To find weeds beside the robot, a depth camera must look out over the deck's left edge, 22° below level. The camera is 42 x 42 x 23 mm, with two M3 threads in its back, 5 mm deep, 20 mm apart on a level line through the middle. Its cable plugs into the side toward the robot's rear, 13 mm above the middle and 9 mm out from the back; its top has cooling slots. The middle of its back should be about 39 mm above the deck. Two M3 threads in the deck lie at opposite corners of a rectangle, 23 mm across the robot and 58 mm along it, whose centre is 21 mm from the edge. A knock may push the camera inward with 50 N. Two a year.

A back leaning 22° sets the view, so nothing needs adjusting. It is PETG, 4 mm thick and 50 mm wide, and rises from a foot 34 x 67 x 4 mm that ends 4 mm short of the deck's edge. An M3 x 8 screw through it enters the camera by 4 of its 5 mm.

The part prints standing on its foot, so a knock bends the back across its layers, where a print is weakest. Alone it would see 50 x 35 / (50 x 4² / 6) = 13 MPa. Two cheeks, 3.8 mm thick, brace it and lower that. Between them is a 42.4 mm pocket with a sill under the camera, which keeps it square. The back ends 46 mm up its slope, and the cheeks fall away forward, so plug and cooling slots stay free.

CAD program (FreeCAD, mm):

```python
"""Depth bracket."""

import math
import FreeCAD as App
import Part
from FreeCAD import Vector

CLEAR = {2: 2.4, 2.5: 2.9, 2.9: 3.2, 3: 3.4, 3.5: 3.9, 4: 4.5, 4.2: 4.6, 5: 5.5, 6: 6.6, 8: 9}
FIT = 0.2  # play a side where a printed piece is pushed on
FOOT_T = 4
DEPTH_FOOT = (34, 67, FOOT_T)
DEPTH_HOLES = (23, 58)
DEPTH_W = 50
DEPTH_TILT = 22
DEPTH_BACK_L, DEPTH_BACK_T, DEPTH_CHEEK, DEPTH_UP = 46, 4, [(25, 31), (17, 16)], 39
DEPTH_CAMERA = (42, 42, 23)
DEPTH_SCREWS = [(0, 10), (0, -10)]


def grid(size):
    """The corners of a rectangle, in order round it."""
    return [(sx * size[0] / 2, sy * size[1] / 2) for sx, sy in ((1, -1), (1, 1), (-1, 1), (-1, -1))]


def through(d, depth, points):
    return [Part.makeCylinder(d / 2, depth + 2, Vector(x, y, -1)) for x, y in points]


def bore(d, depth, *places):
    """Holes of a set depth, sunk from each place against its own z; here they pass right through the back."""
    hole = Part.makeCylinder(d / 2, depth, Vector(0, 0, -depth))
    return [hole.transformed(place.toMatrix()) for place in places]


def plate(size, radius):
    box = Part.makeBox(size[0], size[1], size[2], Vector(-size[0] / 2, -size[1] / 2, 0))
    # the upright edges are the only ones centred between bottom and top
    corners = [e for e in box.Edges if abs(e.CenterOfMass.z - size[2] / 2) < 0.01]
    return box.makeFillet(radius, corners)


DEPTH_SEAT = App.Placement(
    Vector(1 - DEPTH_FOOT[0] / 2, 0, DEPTH_FOOT[2]), App.Rotation(Vector(0, 1, 0), 90 + DEPTH_TILT)
) * App.Placement(Vector(-DEPTH_UP, 0, DEPTH_BACK_T), App.Rotation())

wide, _, foot = DEPTH_FOOT
lean = math.radians(DEPTH_TILT)
top = (1 - wide / 2 + DEPTH_BACK_L * math.sin(lean), foot + DEPTH_BACK_L * math.cos(lean))

profile = [(1 - wide / 2, foot), (wide / 2, foot), *reversed(DEPTH_CHEEK),
           (top[0] + DEPTH_BACK_T * math.cos(lean), top[1] - DEPTH_BACK_T * math.sin(lean)), top]
outline = Part.makePolygon([Vector(x, -DEPTH_W / 2, z) for x, z in profile + profile[:1]])
body = Part.Face(outline).extrude(Vector(0, DEPTH_W, 0))
bracket = plate(DEPTH_FOOT, 1).fuse(body).removeSplitter()

length, width = DEPTH_CAMERA[0] + 2 * FIT, DEPTH_CAMERA[1] + 2 * FIT
camera = Part.makeBox(length, width, 2 * DEPTH_CAMERA[2], Vector(-length / 2, -width / 2, 0))
bracket = bracket.cut(camera.transformed(DEPTH_SEAT.toMatrix()))

screws = [DEPTH_SEAT * App.Placement(Vector(x, y, 0), App.Rotation()) for x, y in DEPTH_SCREWS]
holes = bore(CLEAR[3], DEPTH_BACK_T + 1, *screws) + through(CLEAR[3], foot, grid(DEPTH_HOLES))
for hole in holes:
    bracket = bracket.cut(hole)

result = bracket.removeSplitter()
Part.show(result)
```
